- Closes the inner end of a drone's hollow arm, where the rotor's leads come out beside the power board. It keeps spray in the arm and the sawn edge off the cables.
- Tube: 40 mm outside, 36 mm bore, cut square. Datum: its end face.
- Inside, the bore is free for 25 mm. Outside, there are 10 mm before the plugs.
- The builder later pushes an XT60 plug, about 16 × 8 mm, through it by hand; afterwards it should close round the leads.
- It must stay in by itself under vibration, at -10 to 45 °C.
- 12,000 a year, six in each aircraft.

The plug is far bigger than the leads that follow it, so the opening has to stretch. That makes it rubber: EPDM, pressed in one simple mould that parts under the rim.

A sleeve 8 mm deep sits in the bore. It is 36.8 mm across, 0.8 more than the bore, and its 2 mm wall gives enough to push in by hand and then grips. Its leading edge is tapered to start it. A 1.2 mm rim lies over the tube's sawn edge and stops 0.2 mm inside the outer surface, so it doesn't foul whatever holds the tube.

The inner end is a skin only 1 mm thick, with a 7 mm hole. It stretches over the plug and springs back round the leads. It sits 7 mm inside the tube.

The leads set the hole's size. An XT60 usually has two 12 AWG silicone leads, each about 4.5 mm thick, so 9 × 4.5 mm together. A 12 mm hole would go over the plug more easily, but it would stay 3 mm too wide one way and 7.5 mm the other, and spray could pass. At 7 mm, the hole's edge is 22 mm round and lies snugly on the pair, which measures 23 mm round. Over the plug, 48 mm round, it stretches to 2.2 times its length, which EPDM bears; the builder holds the rim in place meanwhile.

CAD program (CadQuery, mm):

```python
"""Stub bung. Its rim covers the stub's sawn edge; the hole in its skin stretches over an XT60 plug."""

import cadquery as cq

TUBE_D = 40
BUNG_L, BUNG_RIM, BUNG_WALL, BUNG_SKIN, BUNG_HOLE, BUNG_GRIP = 8, 1.2, 2, 1, 7, 0.4   # closes each stub's inner end round the motor's leads
STUB_WALL = 2


def lathed(profile):
    """A body of revolution about x through (x, radius) points."""
    return cq.Workplane("XY").polyline(profile).close().revolve(360, (0, 0, 0), (1, 0, 0))


seat, floor = TUBE_D / 2 - STUB_WALL + BUNG_GRIP, BUNG_L - BUNG_SKIN
mouth = seat - BUNG_WALL
bung = lathed([(-BUNG_RIM, mouth + 0.8), (-BUNG_RIM, TUBE_D / 2 - 0.2), (0, TUBE_D / 2 - 0.2), (0, seat), (BUNG_L - 1.5, seat), (BUNG_L, seat - 1),
               (BUNG_L, BUNG_HOLE / 2), (floor, BUNG_HOLE / 2), (floor, mouth - 1), (floor - 1, mouth), (0, mouth)])

result = bung
```
